- Closes the rear opening of a vacuum oven's cabinet, through which the chamber is fitted and its heaters are serviced. Removing it must need a tool.
- In mm: x from the cabinet's left side, z from its underside, depth forward from the cabinet's rear face.
- Opening: x 22 to 652, z 11 to 648. Flat lips stand beside it, 22 wide on the left and at least as wide on the right, both at depth 0. Five notches cut the right lip back to x 672.8, and have to be closed too: 32 high about z 300, 369 and 524, and 14 high about z 99.5 and 568.5.
- M4 threads in the lips: x 13 and 661, z 49, 334 and 619.
- Inside, wires and a stud leave 20 mm of depth free. Below z 22, two rails leave 18 mm.
- Insulation round a 250 °C chamber ends at depth 40. The air round it has to be changed, without a fan.
- The outside may reach 70 °C at most.
- Wires at 220 V run behind it, so it has to be earthed. A strap inside the cabinet ends in a push-on socket for a 6.3 mm tab.
- Make 500 a year.

Warm air leaves by itself if it can enter low and escape high, so the cover has ten louvres near the bottom and ten near the top, the nearest rows 420 mm apart. They are pressed inward and stand 5 mm proud of the sheet's inner face, well within the 20 mm of free depth.

Louvres have to be formed as well as cut. A turret punch does both with standard tools in 1.2 mm steel DC01, so this panel needs no press tool of its own. It is then folded and powder-coated. Paint keeps the screws from earthing it reliably, so a 6.3 x 0.8 mm tab for the strap must be spot-welded to the inner face at x 510, z 358 before coating, and masked. The program doesn't draw this tab.

The sheet is 672 mm wide and lies on both side lips, where six 4.5 mm holes take M4 screws. Its right edge, at x 673, just covers the notches. Between the two rows of screws the top and bottom edges run free for 648 mm. A 16 mm flange on each keeps them straight. The flanges are 624 mm long and drop into the opening with 3 mm to spare at each end and 1 mm above and below.

CAD program (FreeCAD, mm):

```python
"""Back cover. Its outside lies on z = 0, y points up; the louvres air the gap round the insulation.

x and y run from the cover's middle, which is at x 337, z 329.5 of the cabinet; z runs forward, and the cabinet's rear face is at z = SKIN.
BASE_Z, MID_Z, COVER_Z and COVER_SCREWS count heights from the floor, 82 below the cabinet's underside.
"""

import math
import FreeCAD as App
import Part
from FreeCAD import Vector

OVEN_W = 674
CAB_H = 655
BASE_Z = 82
MID_X = OVEN_W / 2
MID_Z = 416
SKIN = 1.2
BACK_LIP, BASE_BAND, TOP_BAND = 22, 11, 7  # frame round the back cover
COVER_H, COVER_Z = CAB_H - BASE_BAND - TOP_BAND - 2, BASE_Z + (CAB_H + BASE_BAND - TOP_BAND) / 2
COVER_SCREWS = [(x, MID_Z + dz) for x in (13, OVEN_W - 13) for dz in (-285, 0, 285)]
PANEL_RIM = 16
LOUVRE_L, LOUVRE_W, LOUVRE_H = 60, 12, 5
LOUVRE_PITCH = 28.7
CLEAR = {3: 3.4, 4: 4.5, 5: 5.5, 6: 6.6, 8: 9}


def prism(points, way):
    """Extrudes the polygon through the points."""
    return Part.Face(Part.makePolygon(points + points[:1])).extrude(way)


def folded(start, bend):
    """Section of bent sheet, across x: a rim that stands on the -y edge of the cover."""
    def at(y, z):
        return start + Vector(0, y, z)

    def line(a, b):
        return Part.makeLine(at(*a), at(*b))

    def arc(a, radius, b):
        middle = bend - radius * math.sqrt(0.5)
        return Part.Arc(at(*a), at(middle, middle), at(*b)).toShape()

    return Part.Face(Part.Wire([
        line((0, PANEL_RIM), (0, bend)),
        arc((0, bend), bend, (bend, 0)),
        line((bend, 0), (bend + 1, 0)),
        line((bend + 1, 0), (bend + 1, SKIN)),
        line((bend + 1, SKIN), (bend, SKIN)),
        arc((bend, SKIN), bend - SKIN, (SKIN, bend)),
        line((SKIN, bend), (SKIN, PANEL_RIM)),
        line((SKIN, PANEL_RIM), (0, PANEL_RIM)),
    ]))


def louvres(sheet, points):
    """Louvres in sheet that lies on z = 0; they rise to +z and are slit on their -y side."""
    x, y = LOUVRE_L / 2, LOUVRE_W / 2
    hood = prism([Vector(-x, -y, 0), Vector(-x, y, 0), Vector(-x, -y, LOUVRE_H)], Vector(LOUVRE_L, 0, 0))
    ends = prism([Vector(-x, -LOUVRE_W, 0), Vector(x, -LOUVRE_W, 0), Vector(0, -LOUVRE_W, x)], Vector(0, 2 * LOUVRE_W, 0))
    hood = hood.common(ends).Solids[0]
    sheet = sheet.fuse([hood.translated(Vector(px, py, SKIN)) for px, py in points]).removeSplitter()
    return sheet.cut([hood.translated(Vector(px, py, 0)) for px, py in points])


half, reach, bend = COVER_H / 2, MID_X - BACK_LIP - 3, 2 * SKIN
width, height = OVEN_W - 2, COVER_H - 2 * bend
part = Part.makeBox(width, height, SKIN, Vector(-width / 2, -height / 2, 0))

rim = folded(Vector(-reach, -half, 0), bend).extrude(Vector(2 * reach, 0, 0))
part = part.fuse([rim, rim.rotated(Vector(0, 0, 0), Vector(0, 0, 1), 180)]).removeSplitter()

part = part.cut([
    Part.makeCylinder(CLEAR[4] / 2, SKIN + 2, Vector(x - MID_X, z - COVER_Z, -1))
    for x, z in COVER_SCREWS
])
part = louvres(part, [(x, s * (210 + row * LOUVRE_PITCH)) for x in (-200, -100, 0, 100, 200) for s in (-1, 1) for row in range(2)])

result = part.removeSplitter()
Part.show(result)
```
